Operating instructions have to stay readable on top of a grinding spindle's housing for its whole life, under coolant, grit and wiping. The top is a cylinder of 140 mm radius whose axis runs along the spindle. The usable area is 125 mm along the spindle and 65 mm round the curve.

Four hammered-in drive screws hold the plate, with shanks 1.9 mm over their flutes and 3.2 mm heads. Their holes in the housing are 89 mm apart along the spindle and 47 mm apart round the curve, measured 142 mm from the cylinder's centre. The plate should lie close to the housing all over, and its lettering needs protection from rubbing. 300 a year.

The plate is investment cast in A356, so that the curve and the raised border come straight from the mould and no forming tool is needed. Aluminium stands the coolant without paint.

It measures 95 mm along the spindle and 53 round the curve, which puts the screws 3 mm from its edges. The underside has the housing's 140 mm radius, so it lies flat on the surface. It is 2 mm thick, and 1.7 in the field, enough for the metal to fill.

The field is sunk 0.3 mm inside a border 2 to 2.5 mm wide. This keeps off only straight things that span the 90 mm between the end borders: across the curve the middle of the field stands 1.8 mm higher than the side borders, and a rag reaches all of it. At each corner the border widens to a land about 5.5 mm square, so the 3.2 mm screw heads bear on full thickness. The 2.1 mm holes are drilled after casting and clear the 1.9 mm shanks by 0.1 mm all round.

The border alone would not save printed or raised lettering from wiping. The instructions are therefore engraved 0.3 mm deep in the field after casting, so that rubbing passes over them; 1.4 mm of metal stays beneath. The plate is tilted for each line, so that the cutter stands square to it. The floor of a line is flat, and its depth falls to 0.26 mm at the tops and feet of the letters.

Four lines, turned to the operator, give the spindle's speed and the care of its oil: MAX 15500 RPM / FILL AT REST / WITH MINERAL OIL / TO MIDDLE OF GLASS. The letters are 6 mm high in strokes 0.6 mm wide. The longest line takes 80 mm of the 90 between the end borders, and the four together 37 mm of the 42 between the lands.

The model, in CadQuery:

```python
"""Instruction plate."""

from math import radians
import cadquery as cq

CROWN_R = 140
PLATE_L = 95
PLATE_W = 53
PLATE_T = 2
PLATE_SCREWS_L = 89
PLATE_SCREWS_W = 47
PLATE_R = CROWN_R + PLATE_T
FIELD, FIELD_BORDERS = 0.3, ((5.5, 2), (2.5, 5.5))  # borders at the ends and sides, which leave a land at each screw
PIN_CLEAR = 2.1
ENGRAVED, STROKE, GRID, LINE_PITCH = 0.3, 0.6, 1.5, 10  # depth and width of the cuts; letters are 2 grid steps wide and 4 high
LINES = ("MAX 15500 RPM", "FILL AT REST", "WITH MINERAL OIL", "TO MIDDLE OF GLASS")
LETTERS = {  # the cutter's paths, each a row of grid points x, y
    "A": "0003142320 0222", "D": "00041423211000", "E": "20000424 0212", "F": "000424 0212", "G": "240400202212",
    "H": "0004 2024 0222", "I": "1014", "L": "040020", "M": "0004122420", "N": "00042024",
    "O": "10010314232110", "P": "0004242202", "R": "0004242202 1220", "S": "240403212000", "T": "1014 0424",
    "W": "0400122024", "X": "0024 0420", "0": "0004242000", "1": "031410", "5": "240402222000",
}


def plate_screws(radius):
    """The holes for the four drive screws of the instruction plate, about the crown's centre."""
    pair = (
        cq.Workplane("XY", origin=(0, 0, radius))
        .rarray(PLATE_SCREWS_L, 1, 2, 1)
        .circle(PIN_CLEAR / 2)
        .extrude(-2 * PLATE_T)
    )
    turn = PLATE_SCREWS_W / 2 / radians(PLATE_R)
    return [pair.rotate((0, 0, 0), (1, 0, 0), side * turn) for side in (-1, 1)]


def curved_patch(length, width, radius, height):
    turn = width / radians(PLATE_R)
    return (
        cq.Workplane("XZ")
        .center(0, 0)
        .moveTo(0, radius + height / 2)
        .rect(length, height)
        .revolve(turn, (0, 0, 0), (1, 0, 0))
        .rotate((0, 0, 0), (1, 0, 0), -turn / 2)
    )


def plate_casting():
    """Curved to the crown, whose centre is its origin; the field lies inside a raised border."""
    plate = curved_patch(PLATE_L, PLATE_W, CROWN_R, PLATE_T)
    for end, side in FIELD_BORDERS:
        plate = plate.cut(curved_patch(PLATE_L - 2 * end, PLATE_W - 2 * side, PLATE_R - FIELD, PLATE_T))
    return plate


def stroke(start, end):
    """One straight cut of the engraving cutter, which leaves its ends round; they are drawn square."""
    return cq.Workplane(cq.Plane((start + end).multiply(0.5), end - start)).box(
        (end - start).Length + STROKE, STROKE, 2 * ENGRAVED, centered=(True, True, False)
    )


def lettering(radius):
    """The engraved lines, with their floors at this radius; they read from the operator's side, +y."""
    lines = []
    for row, text in enumerate(LINES):
        line = cq.Workplane("XY")
        for column, letter in enumerate(text):
            left = GRID * (3 * column - (3 * len(text) - 1) / 2)
            for path in LETTERS.get(letter, "").split():
                points = [
                    cq.Vector(left + GRID * int(x), GRID * (int(y) - 2), radius)
                    for x, y in zip(path[::2], path[1::2])
                ]
                for start, end in zip(points, points[1:]):
                    line.add(stroke(start, end))
        turn = ((len(LINES) - 1) / 2 - row) * LINE_PITCH / radians(radius)
        lines.append(line.rotate((0, 0, 0), (0, 0, 1), 180).rotate((0, 0, 0), (1, 0, 0), turn))
    return lines


plate = plate_casting()
for holes in plate_screws(PLATE_R):
    plate = plate.cut(holes)
for line in lettering(PLATE_R - FIELD - ENGRAVED):
    plate = plate.cut(line)

result = plate
```
